Staff choose a table, switch the robot on and stop it in an emergency at a panel on its upper rear. We need that panel's housing; 200 a year.

It sits on a round body of 229 mm radius, which falls to 221 mm at 171 mm to either side. Datum: the line that rises 37° from horizontal through the body's centre; the face should be square to it.
- Two M4 nuts in the body, 112 mm to each side on that line; their heads stand 1.1 mm proud of it.
- Touch screen: glass 177 × 110 mm, body 165 × 100 × 7 mm. A 110 × 44 mm board, centred 20 mm above the screen's middle, adds 4 mm behind it. Its USB-C plug reaches 13.7 mm behind the face, over a 44 mm hole in the body, 45 mm to the power button's side and 14 mm above the line.
- Emergency stop: 22.5 mm panel hole, 30 mm head, 47 mm deep. The body is open for it 45 mm to one side and 46 mm below the line.
- Power button: 16.2 mm hole, 33 mm deep, at the mirrored place, where the body is open too.
- Drips must run off, and gloved hands hit the stop hard.

The housing needs deep screw wells on the inside and a rim that follows a curved body. A formed sheet cannot give the wells, so it is moulded in ABS, even at 200 a year. The face is 3 mm thick, the upper and lower walls 3.3 mm and the two sides 3.7 mm.

The face stands 241 mm from the body's centre, 12 mm above its crown. The screen and its board are 11 mm deep. The board starts 40 mm above the datum line, where the body has fallen away, and clears it by about 4 mm. The plug is deeper and has its own hole in the body. The face is 270 × 186 mm: the screen in a 166 × 101 mm opening above, the two buttons in line below it. The sides flare to 310 × 200 mm over 70 mm of depth, which gives the mould draft, and they are cut to the body's curve.

At each side a tapered well about 10 mm wide leads down to a 2 mm floor just above the M4 nut. The screws sit deep and pull the housing onto the body, not on its face. But the wells open upward: left open, each catches several drops, which don't run off and can seep past the screw. So a silicone plug, 10.4 mm wide and 6 mm long, is pressed into each well once its screw is tight, flush with the face. It is 0.4 mm wider than the well's mouth, so it seals right at the face.

The sprue enters where the stop button goes, and drilling the 22.5 mm hole removes its mark. The face's outer edges have a 5 mm radius.

Alone, the face is too weak for hard blows on the stop. The strip below the screen has a free upper edge, so a blow of, say, 250 N acts 31 mm from the lower wall. Spread over some 85 mm of that wall, it gives 250 × 31 / (85 × 3² / 6) = 61 MPa, and ABS yields at about 40 MPa. So the face has a rib behind it, 1.8 mm thick, 60 mm long and about 10 mm high, that stands on the body 15 mm below the datum line, centred above the stop. The blow then falls midway between the rib and the lower wall, which are 62 mm apart. Even if the face can tilt freely on both, that gives 250 × 62 / 4 / (85 × 3² / 6) = 30 MPa; the button's collar and nut bridge its hole. The rib ends 0.2 mm above the body, a gap that the first few newtons close.

The part in CadQuery (millimetres):

```python
"""Console. The origin is where the datum line meets the face, 241 mm from the body's centre; z points outward along that line and y up the face.
The loop is the body. It has two round ends, and the datum's centre is that of the upper one."""

import math
import cadquery as cq

GLUE = 0.2  # room for a bead of sealant under the rim
HATCH_T = 2
HATCH_GAP = 1.2
LOOP_R = 229
LOOP_SIDE_R = 221
LOOP_HALF = 171
LOOP_EDGE = 29
CONSOLE_R, CONSOLE_UP, CONSOLE_WALL = 241, 13, 3
CONSOLE_ROWS = ((0, 270, 186), (-70, 310, 200))  # depth, width, length
SCREEN, SCREEN_UP, BUTTON_X, BUTTON_UP = (165, 100), 42, 45, -46  # 7-inch panel and the two buttons
STOP_PANEL_HOLE, BUTTON_HOLE = 22.5, 16.2  # for a 22 mm (IEC 60947-5-1) and a 16 mm push button
CONSOLE_SCREW_X, CONSOLE_WELL = 112, 10  # a silicone plug, 10.4 wide and 6 long, closes each well
STOP_RIB, STOP_RIB_UP = (60, 1.8), -15  # behind the face, above the stop; it takes hard blows down to the body
CLEARANCE = {3: 3.4, 4: 4.5, 5: 5.5, 6: 6.6, 8: 9}
CROWN = (LOOP_R - LOOP_SIDE_R) / LOOP_HALF**2


def loop_section(plane, inset):
    """The loop's crowned section, with its width along x and the radius along y."""
    half, edge = LOOP_HALF - inset, LOOP_EDGE - inset

    # the rounded edge meets the crown at x = end, where the crown slopes by lean
    end = half - edge
    for _ in range(10):
        lean = math.atan(2 * CROWN * end)
        end = half - edge + edge * math.sin(lean)
    crown = [(x, LOOP_R - inset - CROWN * x**2) for x in (end, end / 2, 0, -end / 2, -end)]

    side = crown[0][1] - edge * math.cos(lean)  # height of the rounded edge's centre
    middle = (math.pi / 2 - lean) / 2
    mid_x, mid_y = half - edge + edge * math.cos(middle), side + edge * math.sin(middle)
    return (
        cq.Workplane(plane)
        .moveTo(-half, 0)
        .lineTo(half, 0)
        .lineTo(half, side)
        .threePointArc((mid_x, mid_y), crown[0])
        .spline(crown[1:], includeCurrent=True)
        .threePointArc((-mid_x, mid_y), (-half, side))
        .close()
    )


def saddle():
    """The loop's upper end, grown by the room for the sealant, in the console's axes."""
    return loop_section(cq.Plane((0, 0, -CONSOLE_R)), -GLUE).revolve(360, (0, 0, 0), (1, 0, 0))


CONSOLE_SEATS = [  # on the loop's crown, in the console's axes
    cq.Plane((x, 0, LOOP_R - CROWN * x**2 - CONSOLE_R), (1, 0, -2 * CROWN * x), (2 * CROWN * x, 0, 1)) for x in (CONSOLE_SCREW_X, -CONSOLE_SCREW_X)]


def wells(d, above):
    """Drafted pillars from the console's face down to so far above its seats."""
    pillars = cq.Workplane("XY")
    for seat in CONSOLE_SEATS:
        cone = cq.Solid.makeCone(d / 2 - 0.5, d / 2, 20, cq.Vector(seat.origin.x, 0, -20), cq.Vector(0, 0, 1))
        over_seat = cq.Workplane(seat).workplane(offset=above).rect(40, 40).extrude(30)
        pillars = pillars.add(cq.Workplane(obj=cone).intersect(over_seat).vals())
    return pillars.combine()


def console_loft(inset):
    rows = [
        cq.Sketch()
        .rect(width - 2 * inset, length - 2 * inset)
        .vertices()
        .fillet(10 - inset)
        .reset()
        .moved(cq.Location((0, 0, depth - inset)))
        for depth, width, length in CONSOLE_ROWS
    ]
    return (
        cq.Workplane("XY", origin=(0, CONSOLE_UP, 0))
        .placeSketch(*rows)
        .loft(ruled=True)
        .faces(">Z")
        .edges()
        .fillet(5 - inset)
    )


def console_room():
    """The hollow that the core forms round the wells and the rib."""
    rib = (
        cq.Workplane("XY", origin=(-BUTTON_X, STOP_RIB_UP, -CONSOLE_WALL))
        .rect(*STOP_RIB)
        .extrude(-20, taper=1)  # the saddle cuts the rib to the body's curve
    )
    return console_loft(CONSOLE_WALL).cut(wells(CONSOLE_WELL + 4, HATCH_GAP)).cut(rib)


screen = (
    cq.Workplane("XY", origin=(0, SCREEN_UP, 0))
    .rect(SCREEN[0] + 1, SCREEN[1] + 1)
    .extrude(-2 * CONSOLE_WALL)
    .edges("|Z")
    .fillet(1)
)

# The screw holes widen toward the face, so pins from the face's side form them.
console = (
    console_loft(0)
    .cut(wells(CONSOLE_WELL, HATCH_GAP + HATCH_T))
    .cut(console_room())
    .cut(wells(CLEARANCE[5], 0))
    .cut(screen)
    .cut(saddle())
    .copyWorkplane(cq.Workplane("XY"))
    .pushPoints([(BUTTON_X, BUTTON_UP)])
    .hole(BUTTON_HOLE, 2 * CONSOLE_WALL)
    .pushPoints([(-BUTTON_X, BUTTON_UP)])
    .hole(STOP_PANEL_HOLE, 2 * CONSOLE_WALL)
)

result = console
```
